This lever latches a small cabinet door: a key turns it a quarter turn, from pointing sideways behind a fixed lip to pointing up. From the lock's axis and the door's front face, it seats 11.2 mm back on a 7 mm square tail with 1 mm corners and is clamped by a screw with a 12 mm washer; the lip's back is 2.2 mm behind the face, its free edge 26.5 mm from the axis and its root 33 mm. A lug on the lock body, 30 degrees wide and from 7.5 to 9.5 mm radius, reaches 1.8 mm into the lever's plane directly below the axis and must end the turn both ways; a pull on the door loads the lever with 77 N at the lip's edge, and 4,000 are needed a year.

Seat and lip are 9 mm apart, so a flat lever would let the door rattle. This one is cranked 8.2 mm forward at 45 degrees, which leaves 0.8 mm of play for the coatings. It is 32.5 mm long and overlaps the lip by 6 mm without reaching its root.

The 77 N acts 20.5 mm outside the washer's edge. On a section of 16 x 2 mm that gives 77 x 20.5/(16 x 2²/6) = 148 MPa, well within S355.

The hub is 20 mm across. A 120 degree cutaway in its rim, less the 30 degree lug, gives exactly the quarter turn. The square hole is 7.2 mm, for 0.2 mm of play on the tail.

The blank is laser cut and bent twice at a 3 mm inside radius. The toe has 6 mm corners so that it slides in behind the lip. Tumbling and zinc plating finish it.

The part in CadQuery (millimetres):

```python
"""Cam. Cranked towards the door; the housing's lug runs in the cutaway of its hub.

The origin is on the lock's axis at the cam's seat, 11.2 behind the door's front face.
Z points out of the door and Y up; the cam is drawn latched, pointing left as seen from the front.
"""

import math

import cadquery as cq

SHELL_T = 1
DOOR_T = 1.2
LOCK_TURN = 90
LOCK_L = 11
PLUG_PLAY = 0.1
SQUARE = 7
SQUARE_CORNER = 1
SQUARE_PLAY = 0.2
LUG_R, LUG_ANGLE, LUG_PLAY = 7.5, 30, 0.3
CAM_L, CAM_W, CAM_T, CAM_BEND_R, CAM_HUB, CAM_CORNER = 32.5, 16, 2, 3, 10, 6
CAM_CRANK = 15  # the crank rises at 45 degrees from this radius
CAM_PLAY = 0.8  # behind the lip; the powder on door and lip leaves 0.5 of it
CAM_SEAT = LOCK_L + 2 * PLUG_PLAY
CAM_OFFSET = CAM_SEAT - DOOR_T - SHELL_T - CAM_PLAY


def sector(inner, outer, start, angle):
    def at(radius, degrees):
        a = math.radians(degrees)
        return radius * math.cos(a), radius * math.sin(a)

    middle, end = start + angle / 2, start + angle
    return (
        cq.Workplane("XY")
        .moveTo(*at(outer, start))
        .threePointArc(at(outer, middle), at(outer, end))
        .lineTo(*at(inner, end))
        .threePointArc(at(inner, middle), at(inner, start))
        .close()
    )


# corners of the folded sheet, on its upper and its lower side
shift = CAM_T * math.tan(math.radians(45 / 2))
upper = [(-CAM_CRANK, 0), (-CAM_CRANK - CAM_OFFSET, CAM_OFFSET)]
lower = [(x - shift, z - CAM_T) for x, z in upper]

cam = (
    cq.Workplane("XZ")
    .polyline(
        [(0, 0), *upper, (-CAM_L, CAM_OFFSET), (-CAM_L, CAM_OFFSET - CAM_T), *reversed(lower), (0, -CAM_T)]
    )
    .close()
    .extrude(CAM_W / 2, both=True)
)
for (x, z), radius in (
    (upper[0], CAM_BEND_R),
    (lower[0], CAM_BEND_R + CAM_T),
    (upper[1], CAM_BEND_R + CAM_T),
    (lower[1], CAM_BEND_R),
):
    cam = cam.edges(cq.selectors.NearestToPointSelector((x, 0, z))).fillet(radius)
cam = cam.faces("<X").edges("|Z").fillet(CAM_CORNER)

hub = cq.Workplane("XY").circle(CAM_HUB).extrude(-CAM_T)
square = (
    cq.Workplane("XY")
    .rect(SQUARE + SQUARE_PLAY, SQUARE + SQUARE_PLAY)
    .extrude(-CAM_T)
    .edges("|Z")
    .fillet(SQUARE_CORNER)
)
cutaway = sector(
    LUG_R - LUG_PLAY, CAM_HUB + 1, -90 - LUG_ANGLE / 2, LOCK_TURN + LUG_ANGLE
).extrude(-CAM_T)

result = cam.union(hub).cut(square).cut(cutaway)
```
